Please design the swivelling fork that holds the front roller of a small floor robot and lets it follow every turn.

Heights are from the floor, in mm; the swivel axis is the centre.
- The fork turns in a round well of radius 16.2 in the robot's underside. The underside is at 8.5, and the well's flat ABS roof, on which the fork bears, at 24.5.
- A steel stem, 4 in diameter with a knurled lower end, hangs through the roof down to 18.5. It turns with the fork and keeps it from falling out.
- The roller is 16 in diameter and 11 wide, and runs on a loose steel pin of 2 × 18.

The load is 2 N in use and 30 N when a child steps on the robot. Hair winds round the roller, so the owner must be able to pull roller and pin out by hand and press them back. 100,000 a year.

Acetal suits a part that must both slide on the roof and spring open for the pin, and one injection moulding does both jobs.

The roller's axis trails the swivel by 7 mm. With the roller's 8 mm radius that reaches about 15 mm, the fork's own radius, and clears the well by about 1 mm.

A plate 1.6 mm thick carries two cheeks, about 0.4 mm clear of the roller. Each cheek ends in two jaws 1.2 mm thick. Their gap is 1.8 mm for the 2 mm pin, so each jaw bends by only 0.1 mm. I estimate 45 N to pull the roller out; that is to be tested. The floor's upward load pushes the pin into the closed end of its seat, not out through the jaws. Two outer stops hold the pin endwise.

On top, a narrow greased ring 5.4 mm across bears on the roof, which keeps friction close to the axis. The stem is pressed into a 3.92 mm bore.

The model, in CadQuery:

```python
"""Caster fork."""

import math
import cadquery as cq

THIN = 1.6
DRAFT, FINE_DRAFT = 1, 0.6
LEAD_IN = 0.3
PIN = 2


def lean(height, draft=DRAFT):
    return height * math.tan(math.radians(draft))


UNDER = 8.5
CASTER_R = 15
CASTER_TRAIL = 7
CASTER_ROOF = 24.5
ROLLER_D = 16
ROLLER_W = 11
FORK_PLATE = 18
STEM_D = 4
ROLLER_PIN_L = 18
JAW_T, JAW_GAP, JAW_LOW = 1.2, 1.8, 4.5  # each cheek ends in two springy jaws, so that the roller pulls out by hand for cleaning


def roller_notch():
    """The roller trails through the fork's skirt."""
    return (
        cq.Workplane("XY", origin=(0, -(CASTER_R + 1 + CASTER_TRAIL) / 2, UNDER))
        .rect(ROLLER_W + 1.8, CASTER_R + 1 - CASTER_TRAIL)
        .extrude(ROLLER_D - 1 - UNDER, taper=DRAFT)
    )


def make_caster_fork():
    axle, cheek = (-CASTER_TRAIL, ROLLER_D / 2), ROLLER_W / 2 + 0.4
    rim, root = UNDER + 0.5, PIN / 2 + JAW_T

    fork = (
        cq.Workplane("XY", origin=(0, 0, rim))
        .circle(CASTER_R)
        .extrude(FORK_PLATE + THIN - rim, taper=FINE_DRAFT)
        .faces(">Z")
        .edges()
        .fillet(1.5)
    )
    hollow = (
        cq.Workplane("XY", origin=(0, 0, rim))
        .circle(CASTER_R - 1.3)
        .extrude(FORK_PLATE - rim, taper=DRAFT)
    )
    fork = fork.cut(hollow).cut(roller_notch())

    skirt = cq.Workplane("XY").circle(CASTER_R - 0.5).extrude(CASTER_ROOF)
    tip = root - lean(rim - JAW_LOW)
    side = (
        cq.Workplane("YZ")
        .polyline([
            (-CASTER_R, FORK_PLATE + 0.5),
            (-CASTER_R, rim),
            (axle[0] - root, rim),
            (axle[0] - tip, JAW_LOW),
            (axle[0] + tip, JAW_LOW),
            (axle[0] + root, rim),
            (0.5, rim),
            (8, FORK_PLATE + 0.5),
        ])
        .close()
        .extrude(10, both=True)
        .edges("|X")
        .edges(cq.selectors.BoxSelector(
            (-1, axle[0] - root - 0.1, rim - 0.1),
            (1, axle[0] + root + 0.1, rim + 0.1),
        ))
        .fillet(0.4)
    )
    cheeks = (
        cq.Workplane("XY", origin=(0, 0, FORK_PLATE + 0.5))
        .pushPoints([(-cheek - 1.05, 0), (cheek + 1.05, 0)])
        .rect(2.3, 40)
        .extrude(4 - (FORK_PLATE + 0.5), taper=FINE_DRAFT)
    )
    fork = fork.union(side.intersect(cheeks).intersect(skirt))

    back, front = axle[0] - JAW_GAP / 2, axle[0] + JAW_GAP / 2
    throat = (
        cq.Workplane("YZ")
        .polyline([
            (back, axle[1]),
            (back, axle[1] - 1.2),
            (axle[0] - 1.4, 4),
            (axle[0] + 1.4, 4),
            (front, axle[1] - 1.2),
            (front, axle[1]),
        ])
        .close()
        .extrude(9, both=True)
    )
    seat = cq.Workplane("YZ").center(*axle).circle(PIN / 2).extrude(9, both=True)
    fork = fork.cut(seat.union(throat))  # the roller's pin snaps in

    stop_x = ROLLER_PIN_L / 2 + 0.8
    stop_y = (-CASTER_R + axle[0] + 2) / 2
    stops = (
        cq.Workplane("XY", origin=(0, 0, FORK_PLATE))
        .pushPoints([(-stop_x, stop_y), (stop_x, stop_y)])
        .rect(1.4, axle[0] + 2 + CASTER_R)
        .extrude(axle[1] - 1.2 - FORK_PLATE, taper=FINE_DRAFT)
    )
    fork = fork.union(stops.intersect(skirt))  # stop it endwise

    hub = (
        cq.Workplane("XZ")
        .polyline([
            (0, FORK_PLATE),
            (3.75, FORK_PLATE),
            (3.65, CASTER_ROOF - 1),
            (2.7, CASTER_ROOF),
            (0, CASTER_ROOF),
        ])
        .close()
        .revolve(360, (0, 0, 0), (0, 1, 0))
    )
    fork = fork.union(hub)  # a narrow thrust face, greased

    bore = STEM_D - 0.08
    return (
        fork.faces(">Z")
        .workplane(origin=(0, 0, CASTER_ROOF))
        .cskHole(bore, bore + 2 * LEAD_IN, 90)
    )


result = make_caster_fork()
```
